- First reduction in a small servo, 5:1, turning at about 3,900 rpm.
- Driven by a brass pinion: 10 teeth, module 0.3, 20°, profile shift +0.4, axis 9 mm away.
- Must be fixed on the end of a hardened steel pinion on its own axis. That end is 1 mm long and has 13 teeth of module 0.3, 20°, profile shift +0.3, turned down to 4.0 mm over the tips, with a 3.33 mm root whose rounds reach out to 3.54 mm.
- Torque 0.048 N m at stall, which is about 6.4 N at the teeth.
- Axial room 1.75 mm between a fixed floor and another turning gear.
- Goes in sideways through a 15.7 mm gap.
- Greased, in a closed case. 20,000 a year.

Ratio and module fix 50 teeth. A profile shift of -0.4 balances the pinion's and keeps the 9 mm centres, and it brings the tips down to 15.36 mm, which passes the 15.7 mm gap. Each tooth is thinned for 0.03 mm of backlash.

The load is small: 6.4 N on a 1 mm face gives 6.4 / (1 x 0.3 x 0.33) = 65 MPa at the root. The form factor is 0.33, not the 0.4 of an unshifted tooth, because the negative shift and the backlash thin the root. Brass carries that, and it turns, hobs and broaches cleanly without hardening. A 1 mm width also matches the pinion's end and leaves running room above and below.

The centre is a broached hole with 13 internal keys that go between the pinion's teeth. It is 0.03 mm tight over the tips, so the wheel presses on and stays. The keys transmit the torque, and the press fit only has to hold the wheel in place. The keys end at 3.6 mm diameter, which clears the pinion's root rounds by 0.03 mm on each side. Keys that reach in to 3.4 mm would overlap the rounds by about 0.04 mm at their corners, and the hardened pinion would shave all 26 corners as it is pressed in. Each key has 0.185 mm of flank, and at stall it carries 0.048 / 0.00189 / 13 = 2 N, or 11 MPa. The press fit can still scrape the brass, so any sliver must be brushed off before the wheel goes into the case.

CAD program (CadQuery, mm):

```python
"""First wheel."""

import math
import cadquery as cq

STAGES = {
    1: (0.3, 10, 50, 0.4, 0.03),
    2: (0.3, 13, 47, 0.3, 0.03),
    3: (0.3, 14, 46, 0.3, 0.03),
    4: (0.5, 10, 32, 0.4, 0.03),
}
PRESSURE_ANGLE, ROOT_ROUND = 20, 0.35  # the root's round is so many modules high
PRESS = {1: 0.03, 2: 0.03, 3: 0.015}  # each wheel on its pinion; the hardened wheel takes a lighter fit than the brass ones
STUB_D = {1: 4, 2: 4.3, 3: 5.3}  # each pinion's end is turned down to stub teeth that key it in its wheel
WHEEL_W = {1: 1, 2: 1.6, 3: 2.1}
WHEEL_BORE = {1: 3.6, 2: 3.7, 3: 4.6}  # the keys of wheels 1 and 3 stay clear of the rounds at their pinions' roots


def polar(r, degrees):
    return r * math.cos(math.radians(degrees)), r * math.sin(math.radians(degrees))


def pinion_of(stage):
    """Module, teeth, shift and backlash."""
    module, teeth, _, shift, _ = STAGES[stage]
    return module, teeth, shift, 0


def wheel_of(stage):
    module, _, teeth, shift, backlash = STAGES[stage]
    return module, teeth, -shift, backlash


def tip_d(gear):
    module, teeth, shift, _ = gear
    return module * (teeth + 2 + 2 * shift)


def root_d(gear):
    return tip_d(gear) - 4.5 * gear[0]


def toothed(gear, outer_d=None, inner_d=None):
    """An involute outline with one tooth on +x, between two diameters."""
    module, teeth, shift, backlash = gear
    pitch_r, angle = module * teeth / 2, math.radians(PRESSURE_ANGLE)
    base_r, outer, inner = pitch_r * math.cos(angle), (outer_d or tip_d(gear)) / 2, (inner_d or root_d(gear)) / 2

    def half(r):
        roll = math.acos(min(base_r / r, 1))
        thick = module * (math.pi / 2 + 2 * shift * math.tan(angle)) - backlash
        return math.degrees(thick / 2 / pitch_r + math.tan(angle) - angle - math.tan(roll) + roll)

    foot = inner if inner_d else inner + ROOT_ROUND * module
    radii = [foot + (outer - foot) * k / 4 for k in range(5)]
    profile = cq.Workplane("XY").moveTo(*polar(foot, -half(foot)))
    for k in range(teeth):
        at, pitch = k * 360 / teeth, 360 / teeth
        profile = (
            profile.spline([polar(r, at - half(r)) for r in radii[1:]], includeCurrent=True)
            .threePointArc(polar(outer, at), polar(outer, at + half(outer)))
            .spline([polar(r, at + half(r)) for r in reversed(radii[:-1])], includeCurrent=True)
            .threePointArc(polar(inner, at + pitch / 2), polar(foot, at + pitch - half(foot)))
        )
    return profile.close()


def keyed_hole(n):
    """The hole of wheel n, tight on the stub teeth of pinion n."""
    return toothed(pinion_of(n + 1), STUB_D[n] - PRESS[n], WHEEL_BORE[n])


n = 1

wheel = toothed(wheel_of(n)).extrude(WHEEL_W[n])
wheel = wheel.cut(keyed_hole(n).extrude(WHEEL_W[n]))

result = wheel
```
